The ram lifts and carries the top of a hydraulic salon chair, and turns with the seat when it swivels. Heights are from its lower end, with the chair down.

- Lower end: a guide ring with a 21.9 mm bore, 12 mm long, has its top at 18 mm. Below it come a 22 × 30 × 5 mm cup seal and a foot held by an M6 screw from below.
- It slides 150 mm up through an O-ring at 173 to 176 mm, a 28 mm bush at 231 to 261 mm and a wiper at about 270 mm.
- From 283 to 321 mm the seat's socket grips it by a 1:10 taper, 27.86 mm at the large end.
- From 321 to 331 mm a plate with a 25.8 × 16.5 mm slot must take 30 N m of swivel torque from it.

The load is 1.7 kN down with 456 N m of bending. A brake pad also presses on its side. Hair and water reach it. Build rate: 1,500 a year.

Bending decides the ram. A solid bar of 27.9 mm has a section modulus of 2,132 mm³, so 456 N m gives 214 MPa. C45 steel carries that. The bar is turned, ground to 27.9 mm and hard-chromed up to 28 mm, for the seals, the bush and the wet.

The lower end steps down to 21.95 mm for 18 mm. The guide ring presses on against the shoulder, and the cup sits under it. An M6 thread, 14 mm deep, holds the foot.

The taper starts at 283 mm and runs 36 mm, from 27.9 to 24.3 mm. The sitter's weight is to wedge it in the socket.

A taper alone could slip when the seat is locked and pushed round. The last 10 mm therefore has two flats, 16 mm apart, that stand 8 mm deep in the plate's slot with 0.5 mm of play. Its round sides are turned down to 23.8 mm across, which passes the socket's 24.06 mm small end with 0.26 mm to spare. Left at the taper's 24.3 mm, they would be 0.24 mm too big, and the seat couldn't go on.

The model, in FreeCAD:

```python
"""Ram."""

import FreeCAD as App
import Part
from FreeCAD import Vector

BLOCK_Z = 50
SUMP = 12
RAM_D = 28
STUB_D = 22
STUB_L = 18
FOOT_H = 12
TAPER_Z, TAPER_L, TAPER, TANG_W, TANG_L = 357, 36, 0.1, 16, 10  # 1:10 on the diameter
RAM_Z = BLOCK_Z + SUMP + FOOT_H
TAPER_END_D = RAM_D - 0.1 - TAPER * TAPER_L
TANG_D = 23.8  # passes the socket's small end, 24.06


def turned(*profile):
    """A round body about Z, from its outline as (diameter, z)."""
    points = [Vector(0, d / 2, z) for d, z in profile]
    outline = Part.makePolygon(points + points[:1])
    return Part.Face(outline).revolve(Vector(0, 0, 0), Vector(0, 0, 1), 360)


def tapped(d, pitch, thread, depth):
    return turned((0, 0), (d, 0), (d, thread), (d - pitch, thread), (d - pitch, depth), (0, depth + 0.18 * (d - pitch)))


d, cone = RAM_D - 0.1, TAPER_Z - RAM_Z  # its hard chrome brings it to 28 f7
ram = turned((0, 0), (STUB_D - 2, 0), (STUB_D - 0.05, 1), (STUB_D - 0.05, STUB_L), (d, STUB_L), (d, cone), (TAPER_END_D, cone + TAPER_L), (TANG_D, cone + TAPER_L),
             (TANG_D, cone + TAPER_L + TANG_L), (0, cone + TAPER_L + TANG_L))
tang_sides = [  # the tang takes the locked swivel's torque to the slotted plate
    Part.makeBox(RAM_D, TANG_W, TANG_L, Vector(-RAM_D / 2, y - TANG_W / 2, cone + TAPER_L))
    for y in (-TANG_W, TANG_W)
]
ram = ram.cut(tang_sides).cut(tapped(6, 1, 14, 18)).removeSplitter()

result = ram
Part.show(result)
```
